A 5 kg battery, 170 × 270 × 85 mm, rides in the middle of a patrol robot that has only its tyres for springs, so allow shocks of 5 g. The tray lies on two cross members with M4 threads 62 mm either side of centre and 225 mm ahead and behind. All positions are from the tray's centre. The motors' gearboxes and their brackets, up to 69 mm ahead and behind, come within 3 mm of its underside; below the strap screws 13 mm are free. Chain guards begin 92 mm to each side. Two straps hold the battery down, each by M4 screws at 149 mm ahead and behind, 60 mm to the side. Seen from the robot's front, motor leads rise at 35 mm right, 184 mm ahead, and at 35 mm left, 184 mm behind, through oblong grommets for 30 × 46 mm windows. It is dry there. Yearly number: 100.

Sag decides the shape, with gearboxes 3 mm below. The tray is a channel of 2 mm 5052, laser-cut and folded, 484 mm long with sides 25 mm high. Under 245 N it bends by at most 0.5 mm, even if all the load sat in the middle; without its sides it would touch the gearboxes. The stress is 19.3 N m/688 mm³ = 28 MPa at the openings. It is 174 mm wide inside, which leaves the battery 2 mm a side, and 178 mm outside, 3 mm from the guards. Two openings of 90 × 100 mm save weight where the sides do the work. The strap holes take clinch nuts, so the straps are screwed down from above. The lead windows have 12 mm corners for their grommets. The metal stays bare.

CAD program (CadQuery, mm):

```python
"""Battery tray."""

import cadquery as cq

SHEET = 2
BEND_R = 2
CLINCH_HOLE, CLEAR = {4: 5.4, 5: 6.4}, {2: 2.4, 2.5: 2.9, 3: 3.4, 4: 4.5, 5: 5.5, 6: 6.6, 8: 9}
CROSS_Y = 225
TRAY_L = 484
TRAY_SCREW_X = 62
BATTERY_W = 170
STRAP_X = 60
STRAP_SCREW_Y = 149
LEAD_X = 35
LEAD_WINDOW, LEAD_WINDOWS = (30, 46, 12), [(LEAD_X, -184), (-LEAD_X, 184)]  # width, length and corner radius, and the places, for the motors' leads


def folded(width, height, length, thickness, radius=BEND_R):
    """A sheet bent up along both sides, with its underside at z = 0."""
    outside = (
        cq.Workplane("XY")
        .box(width, length, height, centered=(True, True, False))
        .edges("|Y and <Z")
        .fillet(radius + thickness)
    )
    inside = (
        cq.Workplane("XY")
        .box(width - 2 * thickness, length, height, centered=(True, True, False))
        .edges("|Y and <Z")
        .fillet(radius)
        .translate((0, 0, thickness))
    )
    return outside.cut(inside)


def window(width, length, radius):
    return cq.Sketch().rect(width, length).vertices().fillet(radius)


TRAY_HOLES = [(x, y) for x in (-TRAY_SCREW_X, TRAY_SCREW_X) for y in (-CROSS_Y, CROSS_Y)]
STRAP_HOLES = [(x, y) for x in (-STRAP_X, STRAP_X) for y in (-STRAP_SCREW_Y, STRAP_SCREW_Y)]

x = BATTERY_W / 2 + BEND_R + SHEET
windows = (
    cq.Workplane("XY")
    .pushPoints(LEAD_WINDOWS)
    .placeSketch(window(*LEAD_WINDOW))
    .extrude(SHEET)
    .pushPoints([(0, -62), (0, 62)])
    .placeSketch(window(90, 100, 15))
    .extrude(SHEET)
)
holes = (
    cq.Workplane("XY")
    .pushPoints(TRAY_HOLES)
    .circle(CLEAR[5] / 2)
    .extrude(SHEET)
    .pushPoints(STRAP_HOLES)
    .circle(CLINCH_HOLE[4] / 2)
    .extrude(SHEET)
)
tray = folded(2 * x, 25, TRAY_L, SHEET).cut(windows).cut(holes)

result = tray
```
